Upper half of the gearbox in a 22 g flying toy. It carries a rotor tube and hangs the drive in the figure's chest. 300,000 a year.

Datum: mast axis; z = 0 at the motor's front face; y rearward.
- Steel tube, 2.1 mm, on the axis; the rotor sits at z 28.
- Bush, 3.8 mm across, seated 1.6 deep from z 9.05; takes 0.28 N of lift upward.
- Mast gears below: up to z 8.6, 4.7 mm from the mast.
- Acetal idler at (2.38, −6.10), running up to z 8.85 on a 1 mm pin that needs a 2.8 mm seat.
- Top of another 1 mm gear pin at (4.76, −3.40), to be located. Its wheel is 9.95 mm across, from z 1.2 to 2.4.
- Motor mount: face at z 0.8, 1 x 3.5 screws from below at ±(5.46, 3.15); a 2.32 mm collar round the −x one.
- Shells: 1 mm screws at x ±10.8, z 4.5; 0.7 mm gap in front of y = 0. Crown hole 4.4 mm, up to z 16.3.
- Caught rotor: 15 mN m.

Thin walls, a long neck and knocks on the rotor call for a tough plastic that flows well: PA6, injection moulded. The acetal idler also runs well against it.

A 0.9 mm deck at z 9.05 clears the gears and ties everything together. From it a neck rises through the crown, with a wall of about 0.7 mm. Its bore closes to the tube's upper bearing from z 16.25 to 20, which ends 8 mm below the rotor. The bore is wide between that bearing and the bush, so the tube touches only at the two ends. A shoulder above the bush takes the lift.

Two posts reach down to the mount, and the screws bite in them. The idler's pin is pressed into a 2.5 mm boss. A close hole in the deck holds the top of the other pin, so one moulding sets both gears' centres.

Two ears, 0.7 mm thick, fill the gap between the shells. A caught rotor loads them with only 15 / 21.6 = 0.7 N each.

The part in CadQuery (millimetres):

```python
"""Gear frame. The neck that carries the tube, on a deck with two posts, the idler's boss, and two ears that the shells clamp."""

import math
import cadquery as cq

FINE_DRAFT = 0.6
NYLON_WALL = 0.65
ACETAL_WALL = 0.8
LEAD_IN = 0.3
LEAD_FLARE = 0.2
DRIVE_Z = 66.3
MODULE = 0.3
PINION, WHEEL, SMALL_GEAR, OUTPUT_GEAR = (9, 0.54, 3.5, 2.15), (32, 0.31, 9.95, 8.55), (9, 0.54, 3.5, 2.05), (30, 0.31, 9.4, 7.9)
PINION_TEETH, WHEEL_TEETH, SMALL_TEETH, OUTPUT_TEETH = (gear[0] for gear in (PINION, WHEEL, SMALL_GEAR, OUTPUT_GEAR))
FACE = 1.2
FACE_GAP = 0.6
END_FLOAT = 0.15
KNURL_PRESS = 0.02
WHEEL_Z = 1.2
INNER_GEAR_Z = WHEEL_Z + FACE + FACE_GAP
IDLER_GAP, OUTER_GAP = 1, 0.8  # over teeth that they don't mesh with; lift and the end floats take up to 0.45 of it
IDLER_Z = INNER_GEAR_Z + FACE + IDLER_GAP
OUTER_GEAR_Z = IDLER_Z + FACE + OUTER_GAP
IDLER_L = OUTER_GEAR_Z + FACE + 2 * END_FLOAT - IDLER_Z
OUTER_HUB_UP = 0.2
OUTER_HUB_TOP = OUTER_GEAR_Z + FACE + OUTER_HUB_UP
FIRST_CENTRES, OUTPUT_CENTRES = MODULE * (PINION_TEETH + WHEEL_TEETH) / 2, MODULE * (SMALL_TEETH + OUTPUT_TEETH) / 2
IDLER_CENTRES, IDLER_OUT = 3.6, 6.55  # from the compound gear, and from the mast. Moulds are tuned until all centres are within 0.02
MOTOR_OUT = 7.3
COMPOUND_ANGLE = math.degrees(math.acos((OUTPUT_CENTRES ** 2 + MOTOR_OUT ** 2 - FIRST_CENTRES ** 2) / (2 * OUTPUT_CENTRES * MOTOR_OUT))) - 90
IDLER_ANGLE = COMPOUND_ANGLE - math.degrees(math.acos((OUTPUT_CENTRES ** 2 + IDLER_OUT ** 2 - IDLER_CENTRES ** 2) / (2 * OUTPUT_CENTRES * IDLER_OUT)))
POST_OUT, POST_ANGLE = 6.3, 30
MAST_AT = (0, 0)
COMPOUND_AT, IDLER_AT, *POSTS = ((r * math.cos(math.radians(a)), r * math.sin(math.radians(a)))
                                 for r, a in ((OUTPUT_CENTRES, COMPOUND_ANGLE), (IDLER_OUT, IDLER_ANGLE), (POST_OUT, POST_ANGLE), (-POST_OUT, POST_ANGLE)))
PIN_D = 1
PIN_BOSS_D = 2.5
PIN_SEAT = 2.8
TUBE_D = 2.1
BUSH_D = 3.8
BUSH_BORE = TUBE_D + 0.1
BUSH_PRESS = 0.06
BUSH_SEAT, BUSH_PROUD = 1.6, 0.3  # its end stands below the deck, and takes the lift
DECK_Z = OUTER_HUB_TOP + END_FLOAT + BUSH_PROUD  # underside of the frame's deck
NECK_D, NECK_BORE, NECK_TOP = 4.2, 2.9, 83.2 - DRIVE_Z
BEARING_D, BEARING_H = 3.2, 3.1
POST_D = 2.2
DECK_W = 2.4
DECK_HUB_D = 5.1
DECK_T, PILOT_PLAY = 0.9, 0.06
TAPER = 0.08  # the draft of the neck and its bore, over their length
EAR_T, EAR_D, EAR_KNEE = 0.7, 2.8, 8.2
SHELL_SCREW = (1, 4)
SMALL_SCREW = (1, 3.5)
PILOT, CLEAR = 0.8, 0.15  # pilot hole as a share of the screw, clearance over it
CHEST_SCREW = (10.8, 70.8)


def strip(line, width):
    """The outline of a strip of that width along a line."""
    points = [cq.Vector(p) for p in line]
    across = [cq.Vector((a - b).y, (b - a).x).normalized() for a, b in zip(points, points[1:])]
    mitres = [(a + b) * (width / 2 / (1 + a.dot(b))) for a, b in zip([across[0], *across], [*across, across[-1]])]
    return [((p + m).x, (p + m).y) for p, m in zip(points, mitres)] + [((p - m).x, (p - m).y) for p, m in zip(points, mitres)][::-1]


def seat(d, depth, at):
    """A blind hole up from a point, with its lead-in."""
    return (
        cq.Workplane("XZ", origin=at)
        .polyline([(0, 0), (0, depth), (d / 2, depth), (d / 2, LEAD_IN), (d / 2 + LEAD_FLARE, 0)])
        .close()
        .revolve(360, (0, 0, 0), (0, 1, 0))
    )


def neck_bore():
    """The bush's seat, a clear way above it, and a long lead-in to the bearing."""
    r, shoulder, land = (BUSH_D - BUSH_PRESS) / 2, DECK_Z + BUSH_SEAT, NECK_TOP - NYLON_WALL
    return (
        cq.Workplane("XZ")
        .polyline([(0, DECK_Z), (r + LEAD_FLARE, DECK_Z), (r, DECK_Z + LEAD_IN), (r, shoulder), (NECK_BORE / 2, shoulder), (NECK_BORE / 2 - TAPER, land - 2 * LEAD_IN),
                   (BUSH_BORE / 2, land), (BUSH_BORE / 2, NECK_TOP + BEARING_H), (0, NECK_TOP + BEARING_H)])
        .close()
        .revolve(360, (0, 0, 0), (0, 1, 0))
    )


def frame_deck():
    deck = cq.Workplane("XY", origin=(0, 0, DECK_Z))
    gears = deck.polyline([MAST_AT, IDLER_AT, COMPOUND_AT]).close().offset2D(DECK_W / 2).extrude(DECK_T)
    arms = cq.Workplane("XY", origin=(0, 0, DECK_Z)).slot2D(2 * POST_OUT + DECK_W, DECK_W, POST_ANGLE).extrude(DECK_T)
    return gears.union(arms)


EAR_Z = CHEST_SCREW[1] - DRIVE_Z
EAR_SCREWS = [(CHEST_SCREW[0], EAR_Z), (-CHEST_SCREW[0], EAR_Z)]
EARS = [(at, (hand * EAR_KNEE, -EAR_T / 2), (hand * CHEST_SCREW[0], -EAR_T / 2)) for at, hand in zip(POSTS, (1, -1))]  # from each post to the shells' parting, and along it

idler_top = IDLER_Z + IDLER_L + END_FLOAT

# deck, with the compound gear's pin hole
pin_r = (PIN_D + PILOT_PLAY) / 2
frame = (
    frame_deck()
    .cut(cq.Workplane("XY", origin=(*COMPOUND_AT, DECK_Z)).circle(pin_r).extrude(DECK_T))
    .cut(cq.Workplane(obj=cq.Solid.makeCone(pin_r + LEAD_FLARE, pin_r, LEAD_IN, cq.Vector(*COMPOUND_AT, DECK_Z))))
)

# hub, neck and bearing
frame = (
    frame
    .union(cq.Workplane("XY", origin=(0, 0, DECK_Z)).circle(DECK_HUB_D / 2).extrude(BUSH_SEAT + NYLON_WALL))
    .union(cq.Workplane(obj=cq.Solid.makeCone(NECK_D / 2 + TAPER, NECK_D / 2, NECK_TOP - DECK_Z, cq.Vector(0, 0, DECK_Z))))
    .union(cq.Workplane("XY", origin=(0, 0, NECK_TOP)).circle(BEARING_D / 2).extrude(BEARING_H, taper=FINE_DRAFT))
)

# ears
for line in EARS:
    frame = frame.union(cq.Workplane("XY", origin=(0, 0, EAR_Z)).polyline(strip(line, EAR_T)).close().extrude(EAR_D / 2, both=True))
frame = (
    frame
    .union(cq.Workplane("XZ").pushPoints(EAR_SCREWS).circle(EAR_D / 2).extrude(EAR_T))
    .cut(cq.Workplane("XZ").pushPoints(EAR_SCREWS).circle((SHELL_SCREW[0] + CLEAR) / 2).extrude(EAR_T))
)

# posts
for at in POSTS:
    frame = frame.union(cq.Workplane(obj=cq.Solid.makeCone(POST_D / 2, DECK_W / 2, DECK_Z - ACETAL_WALL, cq.Vector(*at, ACETAL_WALL))))
frame = frame.cut(cq.Workplane("XY", origin=(0, 0, ACETAL_WALL)).pushPoints(POSTS).circle(PILOT * SMALL_SCREW[0] / 2).extrude(SMALL_SCREW[1]))

# idler's boss
frame = (
    frame
    .union(cq.Workplane("XY", origin=(*IDLER_AT, idler_top)).circle(PIN_BOSS_D / 2).extrude(PIN_SEAT + NYLON_WALL))
    .cut(seat(PIN_D - KNURL_PRESS, PIN_SEAT, (*IDLER_AT, idler_top)))
)

result = frame.cut(neck_bore())
```
